- Closes the underside of a robot's base and carries its encoder board.
- Origin: waist axis, x forward.
- It lies in a recess 5 mm deep, and nothing may stand below the base's foot. The recess is round in front, radius 76 about the origin. Behind, it narrows to y ±54 through hollows of radius 29 about (−78, ±83), which straight tangents join to the round, and ends at x −240 with corners of radius 7.
- M4 threads: (71, 0), (0, ±71), (−110, ±49), (−220, ±49).
- The board is held by four press-in standoffs with 4.2 mm shanks at (±38, ±24).
- Condensation and stray drips must not collect inside.
- Quantity: 400 a year.

This is a flat cover with a light board on it, so thin sheet is enough. DC01 steel of 1.9 mm is laser cut and zinc plated.

The recess sets the limit on thickness. Sheet of 1.9 mm plus a button head of 2.2 mm takes 4.1 of the 5 mm, so the screws stay 0.9 mm above the frame.

The outline follows the recess with 0.5 mm of play all round. Seven 4.5 mm holes are cut with it. The four holes for the standoffs are drilled instead, since the posts are pressed in and need a true 4.2 mm bore.

A 5 mm hole at x −80, well clear of the board, lets drips out.

CAD program (OpenSCAD, mm):

```openscad
// Bottom plate.

$fn = 180;

BASE_REAR = -242;
BASE = [[0, 0, 83], [-78, 83, -22], [BASE_REAR + 9, 47, 14], [BASE_REAR + 9, -47, 14], [-78, -83, -22]];  // plan
INSET = 7.5;
DRAIN = 5;
LID_SHEET = 1.9;
BOARD_HOLES = [76, 48];
BOARD_X = 0;
SCREW_CLEARANCE = 4.5;
STANDOFF_HOLE = 4.2;
BOTTOM_SCREWS = [
    [71, 0],
    for (p = [[0, 71], [-110, 49], [BASE_REAR + 22, 49]], way = [-1, 1]) [p.x, way * p.y]
];
BOARD_SCREWS = [for (x = [-1, 1], y = [-1, 1]) [x * BOARD_HOLES.x / 2, y * BOARD_HOLES.y / 2]];

function inset(circles, by) = [for (c = circles) [c.x, c.y, c.z - by]];

function normal(a, b) =
    atan2(b.y - a.y, b.x - a.x) - acos((a.z - b.z) / norm([b.x - a.x, b.y - a.y]));

function turn(angle) = angle - 360 * floor(angle / 360);

// The outline of a band laid anticlockwise round circles [x, y, r]; it passes outside a negative r, which makes a hollow.
function wrap(circles) = let (n = len(circles)) [
    for (i = [0 : n - 1])
        let (
            c = circles[i],
            start = normal(circles[(i + n - 1) % n], c),
            way = sign(c.z),
            sweep = way * turn(way * (normal(c, circles[(i + 1) % n]) - start)),
            steps = ceil($fn * abs(sweep) / 360)
        )
        for (k = [0 : steps])
            let (angle = start + sweep * k / steps)
            [c.x + c.z * cos(angle), c.y + c.z * sin(angle)]
];

module holes(spots, d) {
    for (spot = spots)
        translate(spot) circle(d = d);
}

linear_extrude(LID_SHEET)
    difference() {
        polygon(wrap(inset(BASE, INSET)));
        holes(BOTTOM_SCREWS, SCREW_CLEARANCE);
        holes([[-80, 0]], DRAIN);
        // Standoffs
        translate([BOARD_X, 0]) holes(BOARD_SCREWS, STANDOFF_HOLE);
    }
```
